Two of these posts hang a floor-cleaning robot's squeegee from its carrier, so that it comes off without tools. Heights count from the top of the squeegee's 4 mm plate, which has a 12.3 mm hole for the post: the carrier's flat underside lies at 34 mm, an M8 hand knob reaches 12 mm down through it, and a 3 mm plastic cover with a 16.5 mm hole must be held at 29 to 32 mm between two soft washers, 16 mm inside and 2 mm thick, without being crushed by the knob. If the squeegee catches on a tile, each post takes 300 N at floor level, 72 mm below the carrier; it stands in detergent, and 3,000 are made a year.

The knob must clamp metal on metal, with the cover only held. So the post has a shoulder at 27 mm and a neck 16 mm thick above it, 7 mm long: washer, cover and washer fill exactly 2 + 3 + 2 mm, and the carrier bears on the neck's end.

Below the shoulder the body is 24 mm thick, which gives the lower washer a seat and the weld a long seam. A 12 mm spigot, as long as the plate is thick, centres it in its hole.

The M8 thread is 16 mm deep for a stud that enters 12 mm. When the squeegee catches, 300 N × 72 mm = 21.6 N·m bends the neck, which is hollow where the thread runs: 57 MPa, low for 304.

All of it is round, so it is turned from stainless bar in two chuckings, and needs no coating.

The part in build123d (millimetres):

```python
"""Squeegee post. z counts from the floor; the top of the squeegee's plate lies at z = 38."""

from math import hypot
from build123d import *

SWING_Z = 72
POST_THREAD = 16
SQUEEGEE_Z = 34
SQUEEGEE_SHEET = 4
POST_OUTSIDE = [(6, SQUEEGEE_Z, 0.5), (6, SQUEEGEE_Z + SQUEEGEE_SHEET), (12, SQUEEGEE_Z + SQUEEGEE_SHEET), (12, 65, 0.5), (8, 65), (8, SWING_Z, 0.5)]


def bore(plane, d, start, stop, at=(0, 0)):
    """A cylinder along a plane's z."""
    return Solid.make_cylinder(d / 2, stop - start, Plane(plane.from_local_coords((*at, start)), plane.x_dir, plane.z_dir))


def cut(*shapes):
    add(list(shapes), clean=False, mode=Mode.SUBTRACT)


def contour(points, corner=0, sharp=()):
    """A polygon with rounded corners, but for the sharp ones where it is welded on."""
    with BuildSketch() as shape:
        Polygon(*points, align=None)
        if corner:
            fillet([v for v in shape.vertices() if all(hypot(v.X - x, v.Y - y) > 0.01 for x, y in sharp)], corner)
    return shape.sketch


def chamfered(profile):
    """A profile's corners, with its chamfers cut."""
    points = []
    for before, here, after in zip(profile[-1:] + profile[:-1], profile, profile[1:] + profile[:1]):
        corner = Vector(*here[:2])
        ends = [corner + (Vector(*p[:2]) - corner).normalized() * here[2] for p in (before, after)] if len(here) > 2 else [corner]
        points += [(p.X, p.Y) for p in ends]
    return points


def section_of(outside, inside=None):
    """A turned piece's half section, from its outside and its bore, both listed with z rising."""
    return chamfered([*outside, *(inside or [(0, outside[0][1]), (0, outside[-1][1])])[::-1]])


def turned(outside, inside=None, mode=Mode.ADD):
    revolve(Plane.XZ * contour(section_of(outside, inside)), Axis.Z, mode=mode)


def blind_hole(d, plane, depth):
    """A drilled hole with its point, from a plane's origin down."""
    with BuildPart() as hole:
        turned([(0.01, -depth - 0.3 * d), (d / 2, -depth), (d / 2, 0)])
    return plane.location * hole.part


def tapped_hole(d, pitch, plane, depth):
    """A thread so deep, and the tap drill's hole beyond it."""
    return [bore(plane, d, -depth, 0), blind_hole(round(d - pitch + 0.049, 1), plane, depth + 3 * pitch)]


with BuildPart() as stud:
    turned(POST_OUTSIDE)
    cut(*tapped_hole(8, 1.25, Plane.XY.offset(SWING_Z), POST_THREAD))

result = stud.part
```
